- Holds two short wheel axles down onto a toy's battery door, where they turn freely.
- Datum: the axles' common centre line at the middle of the toy.
- The door has half seats for the 2 mm axles in four ribs, 2 mm wide and 7 long fore and aft, at ±8 and ±15.5 along the line. The ribs end level with it.
- In the middle stands a post, 4.6 mm across, for one 2.3 x 6 tapping screw. It rises 5.8 from the door's floor, to 2.3 above the line.
- The axles' heads, 3.6 mm across, end 6.8 from the middle; the wheel hubs start at 16.8.
- Space: 6.5 mm behind the line, 8.4 ahead of it, 7.7 above.
- A hand on the toy presses each wheel upward with 10 N, 20.8 from the middle.
- 100,000 a year.

The floor pushes the axles up, away from the door, so this piece carries the load and passes it to a single screw. It works as a beam held in the middle. Each axle levers on its outer seat, which takes 10 x 12.8 / 7.5 = 17 N, and 17 N at 15.5 mm bends the beam with 264 N mm.

A flat strip 1.3 mm thick would be far too weak there. Two skirts, 3.8 mm deep and 1.1 thick, run along its edges and bring the stress down to about 21 MPa, which ABS bears. They also straddle the door's ribs with 0.2 mm of play, so the piece can't turn about its one screw.

Four ribs carry the upper halves of the seats. With the door's halves they make 2.2 mm holes, loose enough for the axles to spin. The ends stop 0.2 mm short of the wheel hubs. All of it draws from the mould in one direction, and the 1.3 mm under the screw head leaves 4.7 mm of thread.

The part in build123d (millimetres):

```python
"""Rear wheel housing, the way up it is used. The toy runs toward +x; the axles' line runs along Y at x = -112, z = 10, as the origin lies on the floor further forward."""

import math
from build123d import *

DRAFT = 0.6
PLAY = 0.1
SHAFT_D = 2
WHEEL_D = 20
AXLE_Z = WHEEL_D / 2
DOOR_Y = 17
REAR_X, REAR_BEARINGS, BEARING_W, HOUSING_Z = -112, (8, 15.5), 2, 12.3
SMALL_SCREW = (2.3, 6)
CLAMPED = 1.3  # under a small screw's head, which leaves two diameters of thread


def tan(degrees):
    return math.tan(math.radians(degrees))


def upright(z, toward):
    """A sketch plane at height z that faces another height."""
    return Plane.XY.offset(z) if toward > z else Plane((0, 0, z), x_dir=(1, 0, 0), z_dir=(0, 0, -1))


def pad(xs, ys, root, tip, corner=0, draft=DRAFT):
    """A drafted block from height root to height tip, where it has its sizes."""
    grow = abs(tip - root) * tan(draft)
    size = [abs(b - a) + 2 * grow for a, b in (xs, ys)]
    with BuildPart() as block:
        with BuildSketch(upright(root, tip)):
            with Locations((sum(xs) / 2, sum(ys) / 2 * (1 if tip > root else -1))):
                RectangleRounded(*size, corner + grow) if corner else Rectangle(*size)
        extrude(amount=abs(tip - root), taper=draft)
    return block.part


def about(middle, width):
    return middle - width / 2, middle + width / 2


AXLE_SEAT_D = SHAFT_D + 0.2


def rear_bearings(root):
    """Four ribs with half the rear axles' seats; door and housing each carry one set."""
    with BuildPart() as ribs:
        add([pad(about(REAR_X, 7), about(hand * y, BEARING_W), root, AXLE_Z) for y in REAR_BEARINGS for hand in (1, -1)])
        with Locations(Location((REAR_X, 0, AXLE_Z), (90, 0, 0))):
            Cylinder(AXLE_SEAT_D / 2, 2 * DOOR_Y, mode=Mode.SUBTRACT)
    return ribs.part


half = REAR_BEARINGS[1] + BEARING_W / 2 + PLAY
with BuildPart() as housing:
    add(pad(about(REAR_X, 9.8), (-half, half), HOUSING_Z, HOUSING_Z + CLAMPED, draft=0))
    add(rear_bearings(HOUSING_Z))
    add([pad(about(REAR_X + way * 4.25, 1.1), (-half + 0.2, half - 0.2), HOUSING_Z, AXLE_Z - 1.5) for way in (1, -1)])
    add([pad(about(REAR_X + way * 3.6, 1), about(hand * y, BEARING_W), HOUSING_Z, AXLE_Z) for way in (1, -1) for y in REAR_BEARINGS for hand in (1, -1)])
    with Locations((REAR_X, 0, HOUSING_Z)):
        Hole(SMALL_SCREW[0] / 2 + PLAY)

result = housing.part
```
